Everything that plugs into the top of a robot's arm needs a firm seat, because the plastic cover above may carry nothing. Datum: elbow axis, top of the plate.

Three posts with M5 threads hold it from below, at (−43, ±36) and (36.5, 0). It carries: a conduit fitting M40 at (0, 0); a lamp M22 at (−42, 0); a 25-pole D-sub at (−66.5, 0), lying across the arm, body 41.3 × 10.3, screws 47 apart; and four M12 items at x −82.5, y ±10 and ±30. A bracket for a circuit board hangs below on M4 screws at (−52.5, ±23.5).

The cover's roof is 2 mm above, its walls at y ±46, but only ±36 at x −19, its front at x −100. Cables and motors fill the space below, so leave what room you can at the sides. Someone may pull the conduit with 100 N. 400 a year, indoors.

The seat is a flat plate, laser cut from 4 mm S235 and zinc plated. Steel of that thickness takes countersunk M5 and M4 heads flush, which the 2 mm under the roof demands, and it is stiff enough for a hand's pull on the conduit.

The outline follows what it carries. The head, 60 × 86 mm, holds ports, lamp and the two front posts, and stays 3 mm inside the cover's walls. Behind that it narrows to 66 mm, since the cover's walls come in there, then tapers to a nose of R7 at the rear post, so leads can pass at both sides. The three posts surround the conduit, so a pull on it is shared among them.

Holes for threaded fittings are 0.5 mm over size. The D-sub's cut-out joins its body's opening with a slot for both screws, so one contour does the work of three. Only the countersunk holes need drilling.

The part in OpenSCAD (millimetres):

```openscad
// User plate. Stands on three posts, 2 clear of the cover, and carries the conduit, the lamp and all that the user plugs in. z = 0 is its underside, 4 below the brief's datum

$fn = 96;
eps = 0.01;

CLEAR = [[3, 3.4], [4, 4.5], [5, 5.5], [6, 6.6], [8, 9]];
SINK = [[3, 6.9], [4, 9.2], [5, 11.4]];     // countersinks for ISO 10642 heads
UNION_THREAD = 12;
DSUB_SLOT = [42, 11];
DSUB_SCREWS = 47;
LAMP_X = -42;
LAMP_THREAD = 22;
ARM_FITTING_X = 0;
// air, brake release and signals for the gripper; a D-sub hood 16.5 thick clears the lamp
TOOL_ROW_X = -82.5;
TOOL_DSUB_X = -66.5;
TOOL_UNIONS = [for (y = [-30, -10, 10]) [TOOL_ROW_X, y]];
RELEASE_AT = [TOOL_ROW_X, 30];
USER_T = 4;
USER_HEAD = [-95, -35, 43];                 // front, rear, half width
USER_WAIST = 33;
USER_NOSE = 7;
FRONT_POSTS = [[-43, -36], [-43, 36]];
REAR_POST = [36.5, 0];
PLATE_CORNER = 5;
FITTING_THREAD = 40;
HANGER_SCREWS = [for (s = [-1, 1]) [-52.5, s * 23.5]];

module at(places) {
    for (p = places) translate(p) children();
}

module rounded_rectangle(size, r) {
    offset(r = r) square([size[0] - 2 * r, size[1] - 2 * r], center = true);
}

// Clearance hole through the plate, countersunk from the top.
module countersunk_hole(m) {
    d = lookup(m, CLEAR);
    sink = lookup(m, SINK);
    depth = (sink - d) / 2;
    translate([0, 0, -eps]) cylinder(d = d, h = USER_T + 2 * eps);
    translate([0, 0, USER_T - depth])
        cylinder(r1 = d / 2, r2 = sink / 2 + eps, h = depth + eps);
}

module dsub_cutout() {
    rounded_rectangle([DSUB_SLOT[1], DSUB_SLOT[0]], 2);
    hull()
        at([[0, -DSUB_SCREWS / 2], [0, DSUB_SCREWS / 2]])
            circle(d = lookup(3, CLEAR));
}

// Two round ends and the straight sides between them.
module two_ended(x0, r0, x1, r1) {
    hull() {
        translate([x0, 0]) circle(r0);
        translate([x1, 0]) circle(r1);
    }
}

module user_plate_outline() {
    front = USER_HEAD[0];
    rear = USER_HEAD[1];
    half = USER_HEAD[2];
    difference() {
        union() {
            two_ended(ARM_FITTING_X, USER_WAIST, REAR_POST[0], USER_NOSE);
            translate([front, -USER_WAIST])
                square([ARM_FITTING_X - front, 2 * USER_WAIST]);
            translate([(front + rear) / 2, 0])
                rounded_rectangle([rear - front, 2 * half], PLATE_CORNER);
        }
        translate([ARM_FITTING_X, 0]) circle(d = FITTING_THREAD + 0.5);
        translate([LAMP_X, 0]) circle(d = LAMP_THREAD + 0.5);
        at(concat(TOOL_UNIONS, [RELEASE_AT])) circle(d = UNION_THREAD + 0.5);
        translate([TOOL_DSUB_X, 0]) dsub_cutout();
    }
}

difference() {
    linear_extrude(USER_T) user_plate_outline();
    at(HANGER_SCREWS) countersunk_hole(4);
    at(concat(FRONT_POSTS, [REAR_POST])) countersunk_hole(5);
}
```
